Two rods keep a robot's tool level, and each is adjusted by turning it. Design the eye for the end with the coarse thread: 400 a year.

Datum: the centre of the eye's bearing, rod along +x. The bearing is a sealed spherical roller, 30 × 62 × 25, kept in by a 62 × 2 circlip (groove 65 × 2.15). A pin's head, 59 mm across, stands on the open side from 16.5 to 21 mm off the mid-plane. On the other side a 70 mm plastic washer runs against the eye's back, which must lie 20 mm off the mid-plane, since that sets the rod's side play of 0.3 mm. The rod is M24 × 2, enters 19 mm, and is locked by a nut 36 across that bears at x 66.

Load 2.3 kN, either way; allow 5 kN for hard stops. The halls are dusty.

The eye is a flat drop shape, so it is flame-cut from 50 mm S355 plate and faced on both sides to 40 mm. Facing matters here: the back sets the side play, and a cut plate surface is too rough for that.

The bearing's seat is bored 62 mm from the open side, 32.5 mm deep, which centres the bearing in the thickness. The pin's head then sits mostly inside the same bore, 1.5 mm clear. A 54 mm hole goes on through and leaves a shoulder behind the outer ring.

Outside, the eye has a 38 mm radius: 7 mm of wall, and 5.5 mm at the circlip's groove. At 5 kN the mean pull in the two sides is under 10 MPa. The eye also bends as a ring: even a free ring, pulled at two points, would see under 250 MPa, and S355 plate of 50 mm yields at 335 MPa. The bearing spreads the load, so the true stress is well below that.

The neck is 36 mm wide, as wide as the nut, and ends at x 66. Its thread is 24 mm deep, 5 mm more than the rod uses, for adjustment. The hole for it is drilled short and finished flat with an end mill, 7 mm from the bearing's seat: a drill's 118° point, taken to the same depth, would leave only 0.4 mm there. Flame-cut edges are chamfered by 1.5 mm.

CAD program (FreeCAD, mm):

```python
"""Coarse eye."""

import math
import FreeCAD as App
import Part
from FreeCAD import Vector

STOCK = 3
LEAD = 1
FLAME_EDGE = 1.5  # the chamfer that breaks a flame-cut edge

CIRCLIP_GROOVE, CIRCLIP_SLOT = 65, 2 + 0.15
BEARING_OD, BEARING_WIDTH = 62, 25  # sealed spherical roller bearing BS2-2206-2RS, 30 x 62 x 25
EYE_W = 40
EYE_SHOULDER_D = 54
EYE_R, EYE_TIP, EYE_NECK, EYE_STOCK = 38, 66, 36, 1
ROD_M = 24
ROD_PITCHES = {"Coarse": 2, "Fine": 1.5}
EYE_TAPPED = 24


def bored(*steps, lead=LEAD):
    """What a cutter takes for a stepped bore down from z = 0: (diameter, depth), widest first, with a lead-in chamfer."""
    mouth, profile, z = steps[0][0] / 2, [], -lead
    for d, depth in steps:
        profile += [(d / 2, z), (d / 2, -depth)]
        z = -depth
    corners = [(0, 0.01), (mouth + lead, 0.01)]
    if lead:
        corners.append((mouth + lead, 0))
    corners += profile + [(0, z)]
    points = [Vector(r, 0, h) for r, h in corners]
    section = Part.Face(Part.makePolygon(points + points[:1]))
    return section.revolve(Vector(0, 0, 0), Vector(0, 0, 1), 360)


def eye_outline(corner_r=3):
    """A round eye with tangent sides that run to the rounded corners of the neck."""
    end = EYE_TIP + EYE_STOCK
    # direction from the eye's centre to where the upper side leaves the circle
    a = math.atan2(EYE_NECK / 2, end) + math.acos(EYE_R / math.hypot(end, EYE_NECK / 2))
    cx = end - corner_r
    cy = (EYE_R - corner_r - cx * math.cos(a)) / math.sin(a)

    def on_corner(angle, side):
        return Vector(cx + corner_r * math.cos(angle), side * (cy + corner_r * math.sin(angle)), 0)

    upper = Vector(EYE_R * math.cos(a), EYE_R * math.sin(a), 0)
    lower = Vector(upper.x, -upper.y, 0)
    edges = [
        Part.Arc(upper, Vector(-EYE_R, 0, 0), lower).toShape(),
        Part.LineSegment(lower, on_corner(a, -1)).toShape(),
        Part.Arc(on_corner(a, -1), on_corner(a / 2, -1), on_corner(0, -1)).toShape(),
        Part.LineSegment(on_corner(0, -1), on_corner(0, 1)).toShape(),
        Part.Arc(on_corner(0, 1), on_corner(a / 2, 1), on_corner(a, 1)).toShape(),
        Part.LineSegment(on_corner(a, 1), upper).toShape(),
    ]
    return Part.Face(Part.Wire(edges))


EYE_SEAT_DEPTH, CONE_Z = (EYE_W + BEARING_WIDTH) / 2, BEARING_WIDTH / 2
EYE_BORE = ((BEARING_OD, EYE_SEAT_DEPTH), (EYE_SHOULDER_D, EYE_W + 1))
EYE_DRILLED = EYE_TAPPED + 4

pitch = ROD_PITCHES["Coarse"]

profile = eye_outline()
profile.translate(Vector(0, 0, -EYE_W / 2))
body = profile.extrude(Vector(0, 0, EYE_W))
rims = [e for e in body.Edges if abs(abs(e.CenterOfMass.z) - EYE_W / 2) < 1e-3]
body = body.makeChamfer(FLAME_EDGE, rims)

# bearing seat and circlip groove
body = body.cut(bored(*EYE_BORE).translated(Vector(0, 0, EYE_W / 2)))
body = body.cut(Part.makeCylinder(CIRCLIP_GROOVE / 2, CIRCLIP_SLOT, Vector(0, 0, CONE_Z)))

# the stock that is milled off the end, then the tapped hole for the rod
body = body.cut(Part.makeCylinder(EYE_R, 2 * STOCK, Vector(EYE_TIP, 0, 0), Vector(1, 0, 0)))
rod_hole = bored((ROD_M, EYE_TAPPED), (ROD_M - pitch, EYE_DRILLED), lead=0)
rod_hole.Placement = App.Placement(Vector(EYE_TIP, 0, 0), App.Rotation(Vector(0, 1, 0), 90))
body = body.cut(rod_hole)

result = body.removeSplitter()
Part.show(result)
```
